This is the underside of an aircraft's pod and also the hatch over its landing airbag. Once unlatched, the filling bag throws it open in about half a second and it comes to rest against the wing.

Datum: pod axis, x aft from the spinner's tip. The pod's nose ends at x = 352, 55 mm to each side and 72 mm deep. The tail cone starts at x = 878, 35.4 mm in diameter. The upper shell's edge is at z = 0.5; it is 55 to 56 mm to each side as far as x = 765, then tapers to the cone.

Inside lie the packed bag (x = 366 to 676, 35 mm each side, down to z = -54) and a 50 mm blower at x = 730, down to z = -55. An antenna's 6 mm stud passes through the bottom at x = 762, with 2.2 mm screws at x = 743 and 772. Hinge leaves sit at the right, at x = 410 and 578. Rain; 150 a year.

A light, tough shell over half a metre long with smooth curves, 150 times a year: vacuum-formed ABS, 1.5 mm thick, over one raised tool. ABS takes the knock against the wing better than a brittle sheet would.

The sides lean in by 2° from the rim down, so that the shell releases from the tool. The bottom follows the nose's 72 mm depth in front, clears the bag and the blower, and rises to the cone.

Gaps of 0.8 mm at each end and 1 mm along the upper shell let it swing without rubbing. A band 0.5 mm proud runs along the rim. The only holes are for the antenna: 8 mm for its stud and two of 2.4 mm for its screws, drilled after trimming.

The model, in FreeCAD:

```python
"""Belly cover. The airbag's hatch: the whole underside of the pod, from the nose's seam to the tail cone."""

import math

import FreeCAD as App
import Part
from FreeCAD import Vector

FAR = 2000  # past everything
CLEAR = {2: 2.2, 2.2: 2.4, 2.5: 2.7, 2.9: 3.2, 3: 3.2, 4: 4.3, 5: 5.4}  # clearance holes
NOSE_X = 307
SEAM_X = 352
HUMP_X = 600
CONE_X = 878
POD_ROWS = [
    (NOSE_X, 39, -39, 39, 2, 2),
    (313, 44, -49, 43, 2.1, 2),
    (328, 52, -63, 49, 2.5, 2.1),
    (SEAM_X, 55, -72, 51, 2.9, 2.3),
    (420, 56, -72, 51, 3, 2.3),
    (HUMP_X, 56, -68, 51, 3, 2.3),
    (635, 56, -67, 60, 3, 2.6),
    (765, 55, -63, 62, 3, 2.7),
    (795, 49, -54, 57, 2.7, 2.6),
    (832, 36, -38, 40, 2.3, 2.3),
    (CONE_X, 18, -18, 18, 2, 2),
]
POD_SECTIONS = 40
RIM_Z, RIM_PROUD = -9, 0.5  # the raised band along the belly cover's edge
BELLY_WALL = 1.5
BELLY_DRAFT = 2
SEAM = 0.5
ANTENNA_X = 762
ANTENNA_SEAT = -67
SEAT_SCREWS = [(743, -66), (772, -64)]  # x, and the height of the sunk head


def block(x, y, z):
    """A box between pairs of limits."""
    (x0, x1), (y0, y1), (z0, z1) = x, y, z
    return Part.makeBox(x1 - x0, y1 - y0, z1 - z0, Vector(x0, y0, z0))


def both(half):
    return -half, half


def eased(rows, count):
    """Rows at even steps, on curves that pass through the given ones and never overshoot them."""
    steps = [math.hypot(b[0] - a[0], max(abs(v - u) for u, v in zip(a[1:4], b[1:4]))) for a, b in zip(rows, rows[1:])]
    rates = [[(v - u) / h for u, v in zip(a, b)] for a, b, h in zip(rows, rows[1:], steps)]
    slopes = [rates[0]]
    for a, b in zip(rates, rates[1:]):
        slopes.append([2 * p * q / (p + q) if p * q > 0 else 0 for p, q in zip(a, b)])
    slopes.append(rates[-1])
    out = []
    for i in range(count):
        s, k = i * sum(steps) / (count - 1), 0
        while k < len(steps) - 1 and s > steps[k]:
            s, k = s - steps[k], k + 1
        t, h = s / steps[k], steps[k]
        out.append([
            (1 + 2 * t) * (1 - t) ** 2 * a + t * (1 - t) ** 2 * h * p + t * t * (3 - 2 * t) * b + t * t * (t - 1) * h * q
            for a, b, p, q in zip(rows[k], rows[k + 1], slopes[k], slopes[k + 1])
        ])
    return out


def spline(points, start, end):
    """A cubic spline through the points, one unit of parameter apart, with these derivatives at its ends."""
    last = len(points) - 1
    poles = [points[0], points[0] + start * (1 / 3), *points[1:-1], points[-1] - end * (1 / 3), points[-1]]
    # the inner poles settle quickly: each sweep cuts the error several times over
    for _ in range(60):
        for k in range(1, last):
            a = 3 if k == 1 else 2
            c = 3 if k == last - 1 else 2
            poles[k + 1] = (points[k] * 12 - poles[k] * a - poles[k + 2] * c) * (1 / (12 - a - c))
    curve = Part.BSplineCurve()
    curve.buildFromPolesMultsKnots(poles, [4] + [1] * (last - 1) + [4], [float(k) for k in range(last + 1)], False, 3)
    return curve.toShape()


def arch(x, half, high, power, draft=0):
    """Half a section across x, from the right side over to the left: power 2 is an ellipse, 3 is full."""
    lean = math.tan(math.radians(draft))
    fine = []
    for k in range(201):
        t = k * math.pi / 200
        z = high * (math.sin(t) ** (2 / power) if 0 < k < 200 else 0)
        y = (half - lean * abs(z)) * math.copysign(abs(math.cos(t)) ** (2 / power), math.cos(t))
        fine.append(Vector(x, y, z))
    run = [0]
    for a, b in zip(fine, fine[1:]):
        run.append(run[-1] + (b - a).Length)
    points = [fine[0]]
    i = 0
    for k in range(1, 12):
        s = run[-1] * k / 12
        while run[i + 1] <= s:
            i += 1
        points.append(fine[i] + (fine[i + 1] - fine[i]) * ((s - run[i]) / (run[i + 1] - run[i])))
    points.append(fine[-1])
    start, end = [Vector(0, -lean, way * math.copysign(1, high)) * (run[-1] / 12) for way in (1, -1)]
    return spline(points, start, end)


def stations(rows, count, wall=0):
    """Even rows of a body along x, each moved in by wall, square to the surface."""
    rows, out = eased(rows, count), []
    for k, r in enumerate(rows):
        a, b = rows[max(k - 1, 0)], rows[min(k + 1, count - 1)]
        inward = [wall * math.hypot(1, (b[i] - a[i]) / (b[0] - a[0])) for i in (1, 2, 3)]
        past = 0.3 * wall * ((k == count - 1) - (k == 0))
        out.append((r[0] + past, r[1] - inward[0], r[2] + inward[1], r[3] - inward[2], r[4], r[5]))
    return out


def pod_body(wall=0):
    sections = [
        Part.Wire([arch(x, half, top, above), arch(x, half, bottom, below, BELLY_DRAFT)])
        for x, half, bottom, top, below, above in stations(POD_ROWS, POD_SECTIONS, wall)
    ]
    return Part.makeLoft(sections, True, False, False, 8)


BELLY_X = (SEAM_X + SEAM + 0.3, CONE_X - 0.8)
BELLY_HOLES = [(8, ANTENNA_X)] + [(CLEAR[2.2], x) for x, _ in SEAT_SCREWS]  # diameter, x

belly = pod_body().common(block(BELLY_X, both(99), (-99, -SEAM)))
rim = pod_body(-RIM_PROUD).common(block(BELLY_X, both(99), (RIM_Z, -SEAM)))
belly = belly.fuse(rim).removeSplitter()
belly = belly.cut(pod_body(BELLY_WALL))
belly = belly.cut(pod_body(BELLY_WALL - RIM_PROUD).common(block((0, FAR), both(99), (RIM_Z + BELLY_WALL, 0))))
for d, x in BELLY_HOLES:
    belly = belly.cut(Part.makeCylinder(d / 2, 12, Vector(x, 0, ANTENNA_SEAT - 1)))

result = belly.removeSplitter()
Part.show(result)
```
